Carries a joint motor's rotor and drives a strain wave gear. Distances run from the shaft's front end.

- Wave generator: 16 H6 bore, rear face at 8 mm, pressed on.
- Two ball bearings, 17 × 26 × 5 mm, at 9 to 14 and 47 to 52 mm; each inner ring needs a shoulder on the side toward the rotor.
- Magnet rotor: 20 mm bore, 18.5 to 42.5 mm, bonded.
- Brake hub: 16 mm bore, on a 16 × 22 mm shim whose front face is at 54 mm. Two M2 set screws at 56.25 mm, 90° apart.
- A bearing inside that hub begins at 61.2 mm; stay clear of it.
- A 12 mm tube, which turns slowly with the joint's output, runs right through.
- 3,000 rpm; 1.5 N m at peak; grease near the front.
- 2,400 needed each year.

The tube inside sets the bore at 13 mm, with 0.5 mm of air all round. That leaves walls of only 1.5 mm at the ends, so the shaft is 42CrMo4, turned, with its seats ground. Torsion is small: 1,490 × 8 / 3,630 = 3.3 MPa.

Diameters step up toward the rotor from both ends, so every part slides on from its own side:

- 16.04 mm for the pressed wave generator;
- 17.01 mm for both bearings, against shoulders of 19.5 mm;
- 19.94 mm under the magnets, which leaves a glue film, with a 22 mm collar to locate them;
- 15.98 mm for the brake hub, which must slide off for service. The end of the rear bearing seat carries its shim.

Two flats, 0.25 mm deep, take the set screws, so their burrs cannot jam the hub. The shaft is 60.7 mm long and ends 0.5 mm short of the hub's bearing.

CAD program (build123d, mm):

```python
"""Large rotor shaft. Its front end lies at z = 21.5, and +z points to the brake hub."""

import math
from build123d import *

PRESS, CLOSE, SLIP, BOND, LEAD = 0.036, 0.02, 0.04, 0.06, 0.4  # on diameter; lead-in chamfer
BOARD_T = 1.6
SCREW_FLAT = 0.25
SEAL_W = 2.5
SHIELD_T = 6
BELL_SPIGOT = 1.5
BELL_FLANGE_T = 3
BELL_END_T = 7
BELL_WALL = 3
END_TURN = 3
BEARING_RI = 8.5
TUBE_BEARING_W = 4
SHAFT_BORE_R, SHAFT_END_R, SHAFT_SHOULDER_R, ROTOR_BORE_R, WAVE_GENERATOR_H = 6.5, 8, 9.75, 10, 8
HUB_FOOT = 0.5
HUB_TOP = 11.2
CLUTCH_SPRING_H = 1.6
TRACK_T = 1.5
READ_GAP = 1.3
ENCODER_HUB_T = 5
ENCODER_HUB_LIP = 0.8
ROTOR_SHIM, OUTPUT_SHIM = (SHAFT_END_R, 11, 0.5), (5.1, 5.95, 0.9)  # bore radius, outer radius, middle thickness
PILLAR_LOW = 14
TUBE_BEARING_Z = HUB_TOP - TUBE_BEARING_W
ENCODER_HUB_Z = PILLAR_LOW + BOARD_T + READ_GAP + TRACK_T
CAP_SCREW_IN = 4


class JointSize:
    """One of the two sizes of joint."""

    def __init__(self, name, **sizes):
        self.name = name
        vars(self).update(sizes)
        self.skirt_r = self.reducer_r + 1
        self.seal_r = self.reducer_r + SEAL_W
        self.circle_r = self.reducer_r - 3
        self.bell_r = self.stator_r + BELL_WALL
        self.lug_r = self.bell_r + 4
        self.web_r = self.bell_r + SLIP / 2
        self.stator_z = self.reducer_top + SHIELD_T + BELL_SPIGOT
        self.web_z = self.stator_z + BELL_FLANGE_T
        self.bush_z = self.tube_foot - 1
        self.tube_top = self.bell_top + ENCODER_HUB_Z + ENCODER_HUB_T - ENCODER_HUB_LIP - OUTPUT_SHIM[2]
        self.shaft_top = self.bell_top + TUBE_BEARING_Z - 0.5
        self.cap_circle_r = self.r - CAP_SCREW_IN
        self.clutch_fitted = CLUTCH_SPRING_H - (self.clutch_springs - 1) * self.clutch_strip  # they nest, so their forces add


LARGE = JointSize(
    "Large", r=45, axis_z=64, branch=54, top=111, ring_w=9,
    bore_r=41, reducer_r=41, ring_top=15, reducer_top=29.5, race_r=31.5, race_depth=2.5, spline_r=35, spline_circle_r=31, flexspline_r=24.6,
    pilot_r=32, spigot_r=31.5, tube_foot=-2, hub_top=3.2, stator_r=30, rotor_r=18.5, stack=24, bell_top=75.5,
    screws=12, screw_length=22, spline_screws=16, spline_screw_length=16, spline_thread=6.3,
    dowel_angle=0, notch_angle=1, lug_angles=(16, 76), lug_dowel_angle=136, lug_screw=4, lug_hole=4.3, web_face_r=41.2,
    rated=61, peak=107, motor_torque=0.85, amps=5.3, stator_grams=350, rotor_grams=145,
    clutch_springs=2, clutch_strip=0.35, clutch_force=55, clutch_free=2.9, clutch_grams=0.55)


def polar(r, angle):
    return r * math.cos(math.radians(angle)), r * math.sin(math.radians(angle))


def chamfered(points):
    """An outline whose corners (a, b, chamfer) are broken by that much."""
    out = []
    for k, p in enumerate(points):
        if len(p) == 2:
            out.append(p)
            continue
        for q in (points[k - 1], points[(k + 1) % len(points)]):
            share = p[2] / math.dist(p[:2], q[:2])
            out.append((p[0] + (q[0] - p[0]) * share, p[1] + (q[1] - p[1]) * share))
    return out


def half_section(points):
    """The sketch of a round piece, from corners (r, z) or (r, z, chamfer)."""
    with BuildSketch(Plane.XZ) as sketch:
        with BuildLine():
            Polyline(*chamfered(points), close=True)
        make_face()
    return sketch.sketch


def beside(r, angle, z):
    """The plane that touches a cylinder at this angle and height; its x points up."""
    return Plane((*polar(r, angle), z), x_dir=(0, 0, 1), z_dir=(*polar(1, angle), 0))


def screw_flat(r, angle, z):
    """Cuts the flat for a set screw, from this height to the end of the shaft that is being built."""
    with Locations(beside(r - SCREW_FLAT, angle, z)):
        Box(20, r, 1, align=(Align.MIN, Align.CENTER, Align.MIN), mode=Mode.SUBTRACT)


HUB_SCREW_ANGLES = (0, 90)


def rotor_shaft_profile(s):
    nose, front, stack, rear = s.reducer_top - WAVE_GENERATOR_H, s.reducer_top + SHIELD_T, s.stator_z + END_TURN, s.bell_top - BELL_END_T
    shim = s.bell_top + HUB_FOOT - ROTOR_SHIM[2]
    end_r, journal_r, seat_r, tail_r = SHAFT_END_R + PRESS / 2, BEARING_RI + 0.005, ROTOR_BORE_R - BOND / 2, SHAFT_END_R - CLOSE / 2
    return [(SHAFT_BORE_R, nose), (end_r, nose, LEAD), (end_r, s.reducer_top), (journal_r, s.reducer_top), (journal_r, front), (SHAFT_SHOULDER_R, front),
            (SHAFT_SHOULDER_R, stack - 2), (ROTOR_BORE_R + 1, stack - 2), (ROTOR_BORE_R + 1, stack), (seat_r, stack), (seat_r, stack + s.stack), (SHAFT_SHOULDER_R, stack + s.stack + 1),
            (SHAFT_SHOULDER_R, rear), (journal_r, rear), (journal_r, shim), (tail_r, shim), (tail_r, s.shaft_top, LEAD), (SHAFT_BORE_R, s.shaft_top)]


s = LARGE

with BuildPart() as shaft:
    revolve(half_section(rotor_shaft_profile(s)).rotate(Axis.Z, 180), Axis.Z)
    for angle in HUB_SCREW_ANGLES:
        screw_flat(SHAFT_END_R, angle, s.bell_top + HUB_FOOT + 0.5)

result = shaft.part
```
